Please design the piece that joins motor, reducer and base at a robot's shoulder. Datum: the reducer's mounting face, z up; all on one axis.

Reducer, above: flange 107 mm, register 67 mm projecting 3 down. On a 96 mm circle it has twelve M5 clearance holes from 5°, M4 threads at 20, 110, 200 and 290°, and a 4 mm pin hole at 50°.

Motor, below: face at z −18, pilot 50 x 3, four M5 on 70 mm at 45°. Its shaft passes through into the reducer.

Base: seat at z −15 inside a 107.4 mm recess, with an 86 mm bore 14 deep below it. The twelve M5 go on into it, and a 4 mm pin stands up 6 mm at 50°.

The reducer's grease must stay in. Motor and reducer are joined before they enter the base. Peak torque 137 N m, tilt up to 156 N m. 600 a year.

Three pilots have to share one axis, so this is a turned disc of 6061-T6. A 67 mm register and a 50 mm bore centre reducer and motor, and an 86 mm spigot, 3 mm long, centres the set in the base. Each male fit is 0.03 mm under its bore.

The twelve long screws clamp reducer, disc and base together. At peak they share 137 / 0.048 = 2,850 N, about 240 N each, which friction carries. Four M4 from below hold the reducer on the bench; their 4 mm heads sit in holes 4.5 mm deep, so they clear the base.

For the grease there is an O-ring groove in each face, 1.15 mm deep for a 1.5 mm cord, which squeezes it by 23 %. The motor's threads are blind for the same reason.

One hole at 50°, reamed from both ends, takes the reducer's pin above and the base's pin below.

The part in FreeCAD (millimetres):

```python
"""Shoulder adapter."""

import math
import FreeCAD as App
import Part
from FreeCAD import Vector

PITCH = {2.5: 0.45, 3: 0.5, 4: 0.7, 5: 0.8, 6: 1, 8: 1.25, 10: 1.5}
CLEAR = {2.5: 2.9, 3: 3.4, 4: 4.5, 5: 5.5, 6: 6.6, 8: 9, 10: 11}
FIT = 0.03  # a pilot is this much under its H7 bore
LEAD_IN = 0.5
PIN_D, PIN_GRIP = 4, 6  # the diamond pins of reducer and base: diameter, and depth in the disc
PIN_ROOM = 0.5
SERVO_400 = {"pilot": 50, "circle": 70}
SHOULDER_GEAR = {"flange": 107, "register": 67, "circle": 96, "screws": 12, "start": 5,
                 "tie_angles": (20, 110, 200, 290), "pin_angle": 50}
GEAR_REGISTER = 3
ADAPTER_T, ADAPTER_SPIGOT, TIE_SINK, MOTOR_THREAD = 18, 3, 7.5, 9.5
SEAL_GROOVE_W = 2.15
SEAL_GROOVE_DEPTH = 1.15
SEAL_OVER = 4
MOTOR_SEAL = 53
MOTOR_HOLE = 86
DOWN = Vector(0, 0, -1)
UP = Vector(0, 0, 1)


def polar(r, degrees):
    return r * math.cos(math.radians(degrees)), r * math.sin(math.radians(degrees))


def ring(circle, count, start=0):
    return [polar(circle / 2, start + 360 * k / count) for k in range(count)]


def half_section(*points):
    """A turned outline, (radius, height), to revolve about Z."""
    corners = [Vector(r, 0, z) for r, z in points]
    return Part.Face(Part.makePolygon(corners + corners[:1]))


def drilled(shape, points, z, direction, d, depth):
    """Holes from a level face, up or down into the shape."""
    return shape.cut([Part.makeCylinder(d / 2, depth, Vector(x, y, z), direction) for x, y in points])


def tapped(shape, points, z, direction, size, depth):
    """A blind thread, with the core hole two pitches deeper."""
    shape = drilled(shape, points, z, direction, size, depth)
    core = round(size - PITCH[size] + 0.01, 1)
    return drilled(shape, points, z, direction, core, depth + 2 * PITCH[size])


def adapter_section(gear, spigot):
    r, bore = gear["flange"] / 2 - FIT / 2, SERVO_400["pilot"] / 2
    register, groove = gear["register"] / 2, (gear["register"] + SEAL_OVER) / 2
    pilot, under = (MOTOR_HOLE - FIT) / 2, spigot - ADAPTER_T
    outside = [
        (pilot - LEAD_IN, -ADAPTER_T),
        (pilot, LEAD_IN - ADAPTER_T),
        (pilot, under),
        (r - LEAD_IN, under),
        (r, under + LEAD_IN),
        (r, -LEAD_IN),
        (r - LEAD_IN, 0),
    ]
    inside = [
        (register + LEAD_IN, 0),
        (register, -LEAD_IN),
        (register, -GEAR_REGISTER - 0.5),
        (bore, -GEAR_REGISTER - 0.5),
        (bore, LEAD_IN - ADAPTER_T),
        (bore + LEAD_IN, -ADAPTER_T),
    ]
    return outside, inside, groove


gear = SHOULDER_GEAR
spigot = ADAPTER_SPIGOT

outside, inside, groove = adapter_section(gear, spigot)
disc = half_section(*outside, *inside).revolve(Vector(0, 0, 0), Vector(0, 0, 1), 360)

for r, z in ((groove, -SEAL_GROOVE_DEPTH), (MOTOR_SEAL / 2, -ADAPTER_T)):  # O-ring grooves toward reducer and motor
    outer = Part.makeCylinder(r + SEAL_GROOVE_W, SEAL_GROOVE_DEPTH, Vector(0, 0, z))
    inner = Part.makeCylinder(r, SEAL_GROOVE_DEPTH, Vector(0, 0, z))
    disc = disc.cut(outer.cut(inner))

screws = ring(gear["circle"], gear["screws"], gear["start"])
disc = drilled(disc, screws, 0, DOWN, CLEAR[5], ADAPTER_T)

ties = [polar(gear["circle"] / 2, a) for a in gear["tie_angles"]]
disc = drilled(disc, ties, -ADAPTER_T, UP, CLEAR[4], ADAPTER_T)
disc = drilled(disc, ties, -ADAPTER_T, UP, 8, TIE_SINK)

motor_holes = ring(SERVO_400["circle"], 4, 45)
disc = tapped(disc, motor_holes, -ADAPTER_T, UP, 5, MOTOR_THREAD)

# one hole, reamed from both ends: the reducer's pin stands in it, and the base's pin enters it from below
flange_pin = [polar(gear["circle"] / 2, gear["pin_angle"])]
disc = drilled(disc, flange_pin, 0, DOWN, PIN_D - 0.2, ADAPTER_T)
disc = drilled(disc, flange_pin, 0, DOWN, PIN_D, PIN_GRIP)
disc = drilled(disc, flange_pin, spigot - ADAPTER_T, UP, PIN_D, PIN_GRIP + PIN_ROOM)

result = disc
Part.show(result)
```
